Each side of a small robot car needs a wall that carries two gearmotors with overhung wheels, 4,000 walls a year. Heights are from the ground and lengths from the deck's front edge. The motors sit inside at 26 and 229 mm, 30 mm up, each with a 33 mm gearbox, a 9 mm boss and two M3 threads 23 mm apart. Their 60 mm wheels bear up to 22 N, 30 mm out from the gearbox face, and couplings start 3 mm out from it. The floor has 12 mm wide tongues under both axles, top at 12.5 mm and underside at 11 mm, and M3 nuts at 59, 169 and 273 mm, 30 mm up. The deck lies at 66.5 mm and is held by M2.5 clinch posts with 4.2 mm shanks at 8 and 285 mm, 59.5 mm up. A USB plug, 10.6 x 8.5 mm, enters at 71 mm, 26.5 mm up, on one side, and the radio's lead at the same place on the other. The rear panel ends at 293 mm. Pupils will drive it head-on into walls.

With no suspension, all four axles must stand at one height. I cut axle holes and floor notches in the same flat sheet, so no bend comes between them, and the same piece turned over serves the other side. It is 2 mm aluminium 5052, laser-cut and anodised black.

The notches are 12.3 mm wide and 1.5 mm deep, with chamfered mouths, and rest on the tongues. The floor screws get 3.6 mm holes, so they clamp without pulling the wall off its seat.

Each motor is centred by its boss in a 9.2 mm hole. The wheel tries to tip it with 22 N x 30 mm. The gearbox rim, 16.5 mm from the axis, bears against the wall, so the two screws share a pull of 40 N.

In front the wall runs out to a rounded nose, 14 mm ahead of the deck and 10 mm ahead of the wheels, which takes a head-on knock. The 14 x 12 mm port leaves room round the USB plug.

The part in build123d (millimetres):

```python
"""Side wall."""

from build123d import *

WHEEL_R = 30
FRONT_AXLE, REAR_AXLE = 26, 229
DECK_TOP = 68
BELLY = 11  # underside of tray and walls
SHEET = 1.5
M3_CLEAR = 3.4
M3_WIDE = 3.6
DECK_L = 298
DECK_CLIP = (4, 5)  # rear corners, across and along
TAB_W = 16
TAB_YS = (TAB_W / 2, DECK_L - DECK_CLIP[1] - TAB_W / 2)
TAB_SCREW_DOWN = 8.5
WALL_T = 2
WALL_TOP = DECK_TOP - SHEET
WALL_END = DECK_L - DECK_CLIP[1]
NOSE_TOP_Y, NOSE_Y, NOSE_Z, NOSE_R = -6, -14.5, 37, 3
CHIN_Y = NOSE_Y + NOSE_Z - BELLY  # the nose's lower edge runs back at 45 degrees
WALL_SCREW_YS, WALL_SCREW_Z = (59, 169, 273), WHEEL_R
CLINCH_SHANK = 4.2
TONGUE_W, TONGUE_PLAY, TONGUE_LEAD = 12, 0.15, 0.5
PORT_Y, PORT_Z, PORT = 71, 26.5, (14, 12)  # through wall and floor tray: on one side for a straight USB mini-B plug (10.6 x 8.5), on the other for the radio's lead
MOTOR_SCREWS = 23  # two M3 threads, this far apart
BOSS_D = 9


def wall_profile():
    """Seen with the nose to the left: x runs back from the deck's front edge, y up from the ground."""
    with BuildSketch() as profile:
        Polygon((NOSE_Y, NOSE_Z), (CHIN_Y, BELLY), (WALL_END, BELLY), (WALL_END, WALL_TOP), (NOSE_TOP_Y, WALL_TOP), align=None)
        fillet(profile.vertices(), NOSE_R)
        with Locations(*[(y, BELLY) for y in (FRONT_AXLE, REAR_AXLE)]):
            Rectangle(TONGUE_W + 2 * TONGUE_PLAY, 2 * SHEET, mode=Mode.SUBTRACT)
        chamfer(profile.vertices().group_by(Axis.Y)[0].sort_by(Axis.X)[1:-1], TONGUE_LEAD)
        with Locations((PORT_Y, PORT_Z)):
            RectangleRounded(*PORT, WALL_T, mode=Mode.SUBTRACT)
        with Locations(*[(y, WHEEL_R) for y in (FRONT_AXLE, REAR_AXLE)]):
            Circle(BOSS_D / 2 + 0.1, mode=Mode.SUBTRACT)
            with GridLocations(MOTOR_SCREWS, 0, 2, 1):
                Circle(M3_CLEAR / 2, mode=Mode.SUBTRACT)
        with Locations(*[(y, WALL_SCREW_Z) for y in WALL_SCREW_YS]):
            Circle(M3_WIDE / 2, mode=Mode.SUBTRACT)
        with Locations(*[(y, DECK_TOP - TAB_SCREW_DOWN) for y in TAB_YS]):
            Circle(CLINCH_SHANK / 2, mode=Mode.SUBTRACT)
    return profile.sketch


with BuildPart() as wall:
    extrude(wall_profile(), amount=WALL_T)

result = wall.part
```
